A driverless carrier charges at 48 V through four contacts in its side, and this piece insulates them from the steel cover and holds them in place. With the middle of the row on the cover's inner face as datum, the contacts stand 24 mm apart in an upright line, each with a head 18 mm across and 5 high on an M6 stud; the cover has a window of 46 x 102 mm, and four M4 studs at ±30 mm across and ±35 mm up stand 18.5 mm out of its inner face, nuts included. A dock's sprung pins press on the heads at every charge, the heads must lie at least 4 mm behind the cover, the place is indoors and dusty, and 40 are needed a year.

Insulation, a recess and a firm seat for four studs can all come from one block of plastic. Acetal insulates, takes up little water and mills cleanly, and for 40 a year a mould is out of the question.

The block is 76 x 112 x 14 mm, so the M4 nuts still find full thread on the 18.5 mm studs. A pocket as large as the cover's window is milled 10 mm deep. With heads 5 mm high, the contact faces end up 5 mm behind the cover, where a passing steel edge doesn't bridge them.

Between neighbouring heads there are 6 mm of air, and 14 mm from a head sideways to the pocket's wall. The remaining floor is 4 mm thick and backs the heads when the pins press.

The walls beside the pocket are 15 mm wide, which leaves at least 4.7 mm round the 4.5 mm stud holes. All holes run straight through from the same side.

CAD program (CadQuery, mm):

```python
"""Charge block."""

import cadquery as cq

CHARGE_W = 46
CHARGE_H = 102
CHARGE_DEPTH = 10
CHARGE_BLOCK = (76, 112, 14)
CONTACT_PITCH = 24
CHARGE_STUDS = [(u, v) for u in (-30, 30) for v in (-35, 35)]
CONTACTS = [(0, (k - 1.5) * CONTACT_PITCH) for k in range(4)]
CLEAR = {3: 3.4, 4: 4.5, 5: 5.5, 6: 6.6, 8: 9, 10: 11, 12: 13.5}  # ISO 273

pocket = cq.Sketch().rect(CHARGE_W, CHARGE_H).vertices().fillet(6)

holder = (
    cq.Workplane("XY")
    .rect(*CHARGE_BLOCK[:2])
    .extrude(-CHARGE_BLOCK[2])
    .faces(">Z")
    .workplane(origin=(0, 0, 0))
    .placeSketch(pocket)
    .cutBlind(-CHARGE_DEPTH)
    .pushPoints(CONTACTS)
    .hole(CLEAR[6])
    .pushPoints(CHARGE_STUDS)
    .hole(CLEAR[4])
)

result = holder
```
